Each joint of a prosthetic finger turns on a hollow post with a head at one end. Your part closes the other end. Eight per hand, 800 a year.

Measure from the post's open end face, inward. The post is 4.93 mm across, in 7075 aluminium. It turns freely in the joint, and its own head is a smooth dome with no socket for a key. It has a 3.6 mm counterbore to 2.6 mm depth, then an M3 x 0.5 thread to 8.5 mm. The end face stands 0.05 mm outside a round steel cheek, 11.5 mm across, which must not slip off and must stay free to turn when everything is tight. A sideways knock can push the cheek outward with 200 N.

Outside there is 2 mm before the neighbouring finger gets close. The part is in full view, rubs on pockets and gloves, and sees sweat. Clinics must be able to undo it with an ordinary key.

Tight and yet free to turn means that the head must seat on the post and not on the cheek. Its flat underside does that and leaves the 0.05 mm of float alone.

I turn it from 7075-T6, the same metal as the post, so the two don't corrode each other, and hard anodise it. The head is 11.5 mm across, flush with the cheek, and 1.7 mm high. A shallow dome runs down to a 0.7 mm rim, so that nothing catches on a pocket.

A 3.5 mm pilot, 1 mm long, centres the head in the counterbore. With its pilot the shank is 7 mm long, so 4 mm of full M3 thread engages beyond the counterbore and it stops short of the thread's end. 200 N on 5 mm² is only 40 MPa. Bending the joint drags at the heads and can work the screw loose, so removable threadlocker goes on the thread. The drive is a 2 mm hexagon, 2 mm deep, drilled and broached, with a countersunk mouth. Alone, that can neither tighten the screw nor undo it: the key only spins the post, whose smooth head can't be held. So I ask the post's designer for the same socket in that head, a 2 mm hexagon, 2 mm deep, where a second ordinary key holds the post while the first turns the screw.

The part in CadQuery (millimetres):

```python
"""Pivot screw."""

import math
import cadquery as cq

CAP_D, CAP_RIM, CAP_H = 11.5, 0.7, 1.7
KEY_AF, KEY_DEPTH, KEY_MOUTH = 2, 2, 4.2  # socket for a 2 mm hexagon key
POST_THREAD = 3
POST_L = 7
PILOT_D = 3.5
PILOT_L = 1
CAP_DOME_R = ((CAP_D / 2) ** 2 + (CAP_H - CAP_RIM) ** 2) / (2 * (CAP_H - CAP_RIM))


def headed(*shank):
    """Half section of a domed head, on a shank given as (r, z) from the head down."""
    mid_r = CAP_D / 4
    mid_z = CAP_H - CAP_DOME_R + math.sqrt(CAP_DOME_R**2 - mid_r**2)
    return (
        cq.Workplane("XZ")
        .moveTo(0, CAP_H)
        .threePointArc((mid_r, mid_z), (CAP_D / 2, CAP_RIM))
        .lineTo(CAP_D / 2, 0)
        .polyline([*shank, (0, shank[-1][1])], includeCurrent=True)
        .close()
    )


def countersink(d, angle, z):
    """Cone with its point down and its rim, of diameter d, at height z."""
    h = d / 2 * math.tan(math.radians(angle))
    return cq.Workplane(obj=cq.Solid.makeCone(0, d / 2, h, pnt=cq.Vector(0, 0, z - h)))


pilot, r = PILOT_D / 2, POST_THREAD / 2
socket = (
    cq.Workplane("XY", origin=(0, 0, CAP_H))
    .polygon(6, KEY_AF / math.cos(math.pi / 6))
    .extrude(-KEY_DEPTH)
)
screw = (
    headed((pilot, 0), (pilot, -PILOT_L), (r, -PILOT_L), (r, 0.4 - POST_L), (r - 0.4, -POST_L))
    .revolve(360, (0, 0, 0), (0, 1, 0))
    .cut(socket)
    .cut(countersink(KEY_AF, 20, CAP_H - KEY_DEPTH))
    .cut(countersink(KEY_MOUTH, 30, CAP_H))
)

result = screw
```
